This part holds a varistor and its thermal disconnect on a circuit board. x runs along the shutter's travel, y up from the board, z out from the shutter's running face.

- Varistor 36 x 36 x 9, centre y 26.5, front at z -1.2. Its electrode, 12 x 8 at (-9, 33.5), reaches z -0.3. Legs go down to the board: 14 wide at x 9, z -6; 1.2 wide at x -6, z -3.
- Blade 0.5 thick, 14 wide (17 below y 8), lies at z 5.2 below y 15, then dips to the electrode. Holes 1.7 at (-15, 4), (-3, 4).
- Shutter 36.4 high, 4.8 deep, slides from x -2...16.5 to a stop at x -18.5. Its flag, y 8.3 to 12.3, leaves at -x.
- Two 3.5 mm springs at y 11.3 and 41.7 push from x 18.5, 3 N each.
- A cover, 41.2 x 19.7 inside, snaps on from above.
- Solder melts at 138 °C; V-0; 21,000 a year.

A 1.2 mm partition separates varistor and shutter. Behind it is a 37 mm square room for the varistor; in front, a track of the same size for the shutter, whose end wall is the stop. A window of 16 x 11 mm lets the blade reach the electrode with 1 mm free on each side.

U-shaped nests, 1.8 mm deep, hold the springs' fixed ends. A notch 5.6 mm high lets the 4 mm flag out even if the shutter runs askew.

The blade lies on a base 8 mm high, over two 1.5 mm pegs that are heat-staked into 2.6 mm heads. This needs no screws near live metal. The base is hollow and slotted at the back for the varistor's legs.

A barb on each side, 1.2 mm proud with its flat shoulder downwards, catches the cover.

Glass-filled PBT V0 stays solid well above 138 °C. Every recess opens along z, so a two-plate mould parted at the running face makes all 21,000 without slides.

The model, in CadQuery:

```python
"""Frame. A partition with the varistor behind it and the slider before it. Two pegs are staked over the blade."""

import cadquery as cq

CORE_DRAFT = 0.6
PLAY = 0.2
MOV_PAD = (12, 8)
PAD_WINDOW = (16, 11)
FRAME_RIM, FRAME_ROOM, FRAME_BASE, PARTITION, FRAME_FRONT, FRAME_BACK = 1.5, 37, 8, 1.2, 5.2, -10.5
FRAME_W, FRAME_H = FRAME_ROOM + 2 * FRAME_RIM, FRAME_BASE + FRAME_ROOM + FRAME_RIM
ROOM_Y = FRAME_BASE + FRAME_ROOM / 2
LEG_T = 0.5
MOV_LEGS = ((9, -6, 14), (-6, -3, 1.2))  # x, z and width of the return leg, well aside of the blade, and of the sense leg
BLADE_X = -9
BLADE_W = 14
BLADE_TIP = 37
PAD_Y = BLADE_TIP - MOV_PAD[1] / 2 + 0.5
PEGS = [(BLADE_X + x, FRAME_BASE / 2) for x in (-6, 6)]
PEG_D = 1.5
PEG_HEAD_D = 2.6
PEG_HEAD_H = 0.7
SLIDER_X = BLADE_X + BLADE_W / 2
SLIDER_L = 18.5
FLAG_NOTCH = 5.6
POCKET_W = 4
SPRING_Y = (ROOM_Y - 15.2, ROOM_Y + 15.2)
BARB_Y = 3
BARB_W = 5
BARB_H = 1.2
staked = True


def rounded_block(width, height, y, z, depth):
    """A drafted block with rounded corners, centred on x = 0."""
    outline = cq.Sketch().rect(width, height).vertices().fillet(1)
    return cq.Workplane("XY", origin=(0, y, z)).placeSketch(outline).extrude(depth, taper=CORE_DRAFT)


def front_core(x_min, x_max, y_min, y_max):
    """A drafted core from the front face down to the partition."""
    return (
        cq.Workplane("XY", origin=((x_min + x_max) / 2, (y_min + y_max) / 2, FRAME_FRONT))
        .rect(x_max - x_min, y_max - y_min)
        .extrude(-FRAME_FRONT, taper=CORE_DRAFT)
    )


nest_l = FRAME_ROOM / 2 - SLIDER_X - SLIDER_L - PLAY
side = FRAME_ROOM / 2
stop = side - nest_l

frame = rounded_block(FRAME_W, FRAME_H, FRAME_H / 2, 0, FRAME_FRONT).union(
    rounded_block(FRAME_W, FRAME_H, FRAME_H / 2, 0, FRAME_BACK)
)

# room for the slider
frame = frame.cut(front_core(-side, stop, FRAME_BASE, FRAME_BASE + FRAME_ROOM))
nest_rim = (POCKET_W + 3) / 2
frame = frame.cut(front_core(-side, side, SPRING_Y[0] + nest_rim, SPRING_Y[1] - nest_rim))
for y in SPRING_Y:  # nests for the springs
    frame = frame.cut(front_core(-side, side, y - POCKET_W / 2, y + POCKET_W / 2))
# passes the slider's flag, even with the slider cocked in its track
frame = frame.cut(front_core(-side - 2 * FRAME_RIM, stop, FRAME_BASE, FRAME_BASE + FLAG_NOTCH))

# room for the varistor, and the hollow base
frame = frame.cut(rounded_block(FRAME_ROOM, FRAME_ROOM, ROOM_Y, FRAME_BACK, -FRAME_BACK - PARTITION))
frame = frame.cut(
    rounded_block(
        FRAME_ROOM, FRAME_BASE - 2 * FRAME_RIM, FRAME_BASE / 2, FRAME_BACK, FRAME_FRONT - FRAME_BACK - FRAME_RIM
    )
)
for x, z, width in MOV_LEGS:
    frame = frame.cut(
        cq.Workplane("XY", origin=(x, 0, FRAME_BACK))
        .rect(width + 0.8, 2 * FRAME_BASE + 2)
        .extrude(z + LEG_T - FRAME_BACK, taper=CORE_DRAFT)
    )
frame = frame.cut(cq.Workplane("XY", origin=(BLADE_X, PAD_Y, 0)).rect(*PAD_WINDOW).extrude(-PARTITION))

# barbs for the case
root = FRAME_W / 2 - 0.5
barb = (
    cq.Workplane("XY")
    .polyline(
        [
            (root, BARB_Y),
            (FRAME_W / 2 + BARB_H, BARB_Y),
            (FRAME_W / 2 + BARB_H, BARB_Y + 0.5),
            (root, BARB_Y + 4),
        ]
    )
    .close()
    .extrude(BARB_W / 2, both=True)
)
frame = frame.union(barb).union(barb.mirror("YZ"))

peg_h = LEG_T + (0 if staked else PEG_HEAD_H * (PEG_HEAD_D / PEG_D) ** 2)
frame = frame.union(
    cq.Workplane("XY", origin=(0, 0, FRAME_FRONT)).pushPoints(PEGS).circle(PEG_D / 2).extrude(peg_h)
)
if staked:
    frame = frame.union(
        cq.Workplane("XY", origin=(0, 0, FRAME_FRONT + LEG_T))
        .pushPoints(PEGS)
        .circle(PEG_HEAD_D / 2)
        .extrude(PEG_HEAD_H)
    )

result = frame
```
